Between the round base of a waiter robot and the skirt above it there is an open band that shows the works. A coloured ring should close it. Take heights from the base cover's flat top and radii from the robot's axis. The base is 248 mm in radius at its upper edge, and the ring mustn't overhang it. The skirt's lower edge is 74 mm up: an oval about 445 mm wide that reaches 212 mm forward and 227 mm back, supplied as a curve. The ring stands on six small feet, 60° apart, whose steps are 6 mm up. Their upright faces, 20 mm high, start 239.8 mm from the axis and lean inward by 3°. It bears only its own weight, knocks from shoes and wet mops. 120 are needed each year, in a gloss colour.

A shallow tapered ring almost half a metre across suits vacuum forming: one simple tool serves, where an injection mould would never pay at 120 a year. It is 3 mm ABS, like a pan turned upside down. Its wall leans in by 3°, which lets it off the tool and matches the feet it is bonded to.

The lower edge is 243 mm in radius, 5 mm inside the base. The wall rises 67 mm to a flat top, 1 mm below the skirt. The round ring and the oval skirt don't run parallel, so the top is a ledge of varying width, about 28 mm in front and 12 mm behind. A router opens it along the skirt's own curve, 2.5 mm further in, and no gap shows from above.

The upper edge is rounded to 6 mm, which helps the sheet to draw evenly and the paint to hold.

The model, in FreeCAD:

```python
"""Hem ring. Here z counts from the floor: the base cover's flat top is at z = 133."""

import math
import FreeCAD as App
import Part
from FreeCAD import Vector

WALL = 3
MID = 28  # y of the seams between the skirt's front and back halves
RING_R, RING_LOW, RING_TOP, RING_DRAFT, RING_EDGE = 243, 139, 206, 3, 6
RING_LAP = 2.5
BODY_ROWS = [
    (130, 224, -213, 228, 1.2, 1.03),
    (250, 222, -211, 227, 1.2, 1.03),
    (390, 213, -205, 216, 1.3, 1.0),
    (515, 200, -195, 204, 1.4, 1.0),
    (620, 182, -175, 194, 1.45, 1.0),
    (700, 164, -150, 184, 1.4, 1.1),
    (750, 148, -130, 171, 1.4, 1.2),
    (790, 131, -114, 145, 1.45, 1.3),
    (830, 114, -105, 118, 1.5, 1.5),
    (875, 109, -103, 108, 1.7, 1.6),
    (930, 112, -113, 114, 1.9, 1.7),
    (985, 122, -126, 126, 2.1, 1.9),
    (1040, 134, -140, 140, 2.3, 2.1),
    (1085, 139, -147, 148, 2.4, 2.3),
    (1110, 140, -144, 150, 2.4, 2.4),
    (1135, 140, -120, 152, 2.2, 2.5),
    (1158, 134, -78, 152, 1.6, 2.5),
    (1173, 119, -50, 149, 1.2, 2.2),
    (1184, 98, -31, 135, 1.0, 1.6),
    (1191, 70, -21, 104, 1.0, 1.0),
    (1195, 47, -13, 77, 1.0, 1.0),
    (1199, 31, -3, 59, 1.0, 1.0),
]
TORSO_TOP = BODY_ROWS[-1][0]
SKIN_DRAFT = 2.5
SHOULDER_DRAFT, SHOULDER_DRAFT_Z = 7, 1158  # more draft where the shoulders level off
CORNER_POWER = 10  # how crisply the flats run into the sides


def tan(degrees):
    return math.tan(math.radians(degrees))


def polar(r, degrees):
    return r * math.cos(math.radians(degrees)), r * math.sin(math.radians(degrees))


def between(rows, at):
    """The row at any station, on curves that pass through the given rows without overshoot."""
    k = min(max(sum(r[0] <= at for r in rows) - 1, 0), len(rows) - 2)
    h = rows[k + 1][0] - rows[k][0]
    t, out = (at - rows[k][0]) / h, []
    for i in range(1, len(rows[0])):
        a, b, c = ((rows[j + 1][i] - rows[j][i]) / (rows[j + 1][0] - rows[j][0]) for j in (max(k - 1, 0), k, min(k + 1, len(rows) - 2)))
        p, q = (2 * u * b / (u + b) if u * b > 0 else 0 for u in (a, c))
        bend = t * (1 - t) * ((p - b) * (1 - t) - (q - b) * t) if 0 <= t <= 1 else 0
        out.append(rows[k][i] + h * (b * t + bend))
    return out


def curve(points, closed=False):
    spline = Part.BSplineCurve()
    spline.interpolate(Points=[Vector(*p) for p in points], PeriodicFlag=closed, Parameters=list(range(len(points) + closed)))
    return spline.toShape()


def skin_xy(turn, z):
    """The body's outline at height z: turn 0 is the left seam, 90 the back, -90 the front."""
    half, front, back, flat_front, flat_back = between(BODY_ROWS, z)
    u, v = polar(1, turn)
    depth, flat = (back - MID, flat_back) if v > 0 else (MID - front, flat_front)
    s = (math.hypot(u, v / flat) ** CORNER_POWER + (1 - flat**-CORNER_POWER) * v**CORNER_POWER) ** (-1 / CORNER_POWER)
    draft = SKIN_DRAFT + SHOULDER_DRAFT * max(z - SHOULDER_DRAFT_Z, 0) / (TORSO_TOP - SHOULDER_DRAFT_Z)
    return (half - depth * abs(v) * s * tan(draft)) * u * s, MID + depth * v * s


def skin_normal(turn, z):
    (x0, y0), (x1, y1), (x2, y2), (x3, y3) = skin_xy(turn - 0.1, z), skin_xy(turn + 0.1, z), skin_xy(turn, z - 0.05), skin_xy(turn, z + 0.05)
    n = (y1 - y0, x0 - x1, 10 * ((x1 - x0) * (y3 - y2) - (y1 - y0) * (x3 - x2)))
    return tuple(v / math.hypot(*n) for v in n)


def skin(turn, z, out=0):
    """The point at height z that lies so far outside the body's surface."""
    foot, n = z, (0, 0, 0)
    for _ in range(3 if out else 0):
        n = skin_normal(turn, foot)
        foot = z - out * n[2]
    x, y = skin_xy(turn, foot)
    return x + out * n[0], y + out * n[1], z


def ring_body(inset=0, low=RING_LOW):
    radius = lambda z: RING_R - inset - (z - RING_LOW) * tan(RING_DRAFT)
    cone = Part.makeCone(radius(low), radius(RING_TOP - inset), RING_TOP - inset - low, Vector(0, 0, low))
    return cone.makeFillet(RING_EDGE - inset, [e for e in cone.Edges if e.BoundBox.ZMin > low + 1])


def ring_opening():
    return [skin(turn, RING_TOP, -RING_LAP) for turn in range(90, 450, 3)]


opening = Part.Face(Part.Wire([curve(ring_opening(), True)]))
opening.translate(Vector(0, 0, -10))

hem = ring_body()
hem = hem.cut(ring_body(WALL, RING_LOW - 1))
hem = hem.cut(opening.extrude(Vector(0, 0, 20)))

result = hem
Part.show(result)
```
